Two of these levers turn a spring's push into wheel pressure on each drive arm of a warehouse robot. They stand on a steel hub tube of 30 mm outside diameter, one on each side of the spring strut's 20 mm wide eye, with their inner faces 10.5 mm from its middle. A 10 mm pin through both levers and the eye lies 46 mm from the tube's axis, and the strut pushes on it square to the lever with up to 1.75 kN, shared by the pair. The arm swings 4.5 degrees each way. Four go into each robot, so 800 are made a year.

Each lever takes half the push, 875 N. A flat 5 mm plate of S235, laser cut, is enough, and one shape serves all four places.

Its outline is a tapered strap, 41 mm wide round the tube and 24 round the pin, so the depth follows the moment. Where the lever leaves the tube it is 36 mm wide, and 875 x 31 = 27 N m gives 25 MPa. The pin presses on its hole with 875 / (10 x 5) = 17.5 MPa.

The large hole is 30.3 mm, so that the plate slides over the tube. The 5 mm of plate left round it give the weld a land.

The pin must pass through both levers, and welding moves them. Their pin holes are therefore reamed in line afterwards. Cut at the full 10 mm, they would leave the reamer nothing to correct. The laser cuts them at 9 mm, which leaves 0.5 mm all round, and after welding they are drilled to 9.8 mm and reamed to 10 mm through both levers in a drill jig.

CAD program (FreeCAD, mm):

```python
"""Strut cheek, drawn where it stands along and above the robot's floor: the tube's axis is at x = -125, z = 54, the pin is straight above it, and y = 0 is the middle of the plate."""

import math
import FreeCAD as App
import Part
from FreeCAD import Vector

RIGHT = Vector(0, -1, 0)
PIVOT = (-125, 54)
TUBE_D = 30
SHOCK_Z = 100
SHOCK_X = (-285, PIVOT[0])
CHEEK_T = 5
PIN_D = 10


def side(y, spot):
    """The point (u, v) = (x, z) at that y."""
    return Vector(spot[0], y, spot[1])


def strap(a, ra, b, rb):
    """The face that a tight band encloses round two circles (centre, radius) square to y."""
    way = (b - a).normalize()
    lean = math.degrees(math.acos((ra - rb) / (b - a).Length))
    p = App.Rotation(RIGHT, lean).multVec(way)
    q = App.Rotation(RIGHT, -lean).multVec(way)
    return Part.Face(Part.Wire([
        Part.Arc(a + p * ra, a - way * ra, a + q * ra).toShape(),
        Part.LineSegment(a + q * ra, b + q * rb).toShape(),
        Part.Arc(b + q * rb, b + way * rb, b + p * rb).toShape(),
        Part.LineSegment(b + p * rb, a + p * ra).toShape(),
    ]))


pivot = side(CHEEK_T / 2, PIVOT)
tip = side(CHEEK_T / 2, (SHOCK_X[1], SHOCK_Z))
radius = 12
hole = PIN_D - 1  # as laser cut; drilled and reamed to PIN_D through both levers after welding

plate = strap(pivot, 20.5, tip, radius).extrude(RIGHT * CHEEK_T)
plate = plate.cut(Part.makeCylinder((TUBE_D + 0.3) / 2, CHEEK_T, pivot, RIGHT))
plate = plate.cut(Part.makeCylinder(hole / 2, CHEEK_T, tip, RIGHT))

result = plate
Part.show(result)
```
